- Job: keep rain and dirt out of an EV connector's face while it is parked. Drivers pull it off and push it on with one hand, often in gloves.
- The connector's nose is round with a flat on top. At its rim it is 59.6 mm across with the flat 22.8 above the centre; 33.5 mm further back it is 60.3 and 23.1.
- Three windows, 6 x 6 mm, pierce the nose; their centres are 10 mm from the rim.
- At 33.5 mm from the rim a soft bumper begins, about 68 mm wide, with a flat front face.
- A 4 mm cord keeps the part on the connector, so it needs a place to tie it.
- It gets dropped and swings against walls and cars: it must not scratch paint.
- Outdoors, -10 to +45 C, splash-proof to IP44.
- Yearly need: 4,000.

A part that grips without a latch and doesn't scratch paint should be soft, so it is moulded in TPE as a cup with walls about 2.5 thick.

Its inside follows the nose, flat included, and is about 0.4 smaller all round. The stretch holds it on over some 17 mm of length; the last 4 mm of that, behind the windows, keep splashes out. The flat also means that it goes on only one way up.

The first 16 mm flare out to a mouth 70 across. That guides it over the nose in the dark and lands on the bumper's face. There the mouth stands only 1 mm out past the bumper's sides, too little for gloved fingers to pull. So a pull tab 25 wide stands 15 out from the mouth's edge, below the round side. It reaches 16 past the bumper, and fingers get behind it there. The cup is 37.5 deep inside, so it meets the bumper before its floor touches the rim.

An eye in the tab, near its root, takes the cord through a 4 mm hole. The cup parts at its mouth and needs no slides.

The part in CadQuery (millimetres):

```python
"""Cap. z runs from its mouth, which lands 33.5 behind the nose's rim, to its closed end.

The flat is on the +Y side.
"""

import math

import cadquery as cq

WELL_D = 51.8
WELL_FLAT = 18.9
NOSE_WALL = 4.3
SHELL = 2.5
CAP_GRIP = 0.4
TETHER_D = 4
CAP_D, CAP_L, CAP_FLARE, CAP_R, CAP_EYE = 70, 40, 16, 6, 39
PULL_W, PULL_L, PULL_R = 25, 15, 5  # pull tab: width, length out from the mouth's edge, corners


def type_2(grow, z):
    """The Type 2 outline, a circle with a flat, so much outside the well, the recess in the nose."""
    r, flat, corner = WELL_D / 2 + grow, WELL_FLAT + grow, 2 + grow
    # centre of the corner's rounding, and where it meets the circle
    cy = flat - corner
    cx = math.sqrt((r - corner) ** 2 - cy**2)
    px, py = cx * r / (r - corner), cy * r / (r - corner)
    return (
        cq.Workplane("XY", origin=(0, 0, z))
        .moveTo(-cx, flat)
        .lineTo(cx, flat)
        .tangentArcPoint((px, py), relative=False)
        .threePointArc((0, -r), (-px, py))
        .tangentArcPoint((-cx, flat), relative=False)
        .close()
        .val()
    )


def cap_form(inset):
    """A cup with a flared mouth; its inside follows the nose's taper and grips it."""
    outlines = [
        type_2(grow - inset, z)
        for z, grow in (
            (0, (CAP_D - WELL_D) / 2),
            (CAP_FLARE, NOSE_WALL + SHELL - CAP_GRIP - 0.2),
            (CAP_L - inset, NOSE_WALL + SHELL - CAP_GRIP - 0.5),
        )
    ]
    cup = cq.Workplane(obj=cq.Solid.makeLoft(outlines, True))
    return cup.faces(">Z").edges().fillet(CAP_R - inset)


# pull tab for gloved fingers; its inner end goes when the cup is hollowed
tab = (
    cq.Workplane("XY")
    .moveTo(0, -CAP_D / 2)
    .rect(PULL_W, 2 * PULL_L)
    .extrude(SHELL)
    .edges("|Z")
    .fillet(PULL_R)
)
# eye for the tether
eye = cq.Workplane("XY").moveTo(0, -CAP_EYE).circle(TETHER_D / 2).extrude(SHELL)

result = cap_form(0).union(tab.cut(eye)).cut(cap_form(SHELL))
```
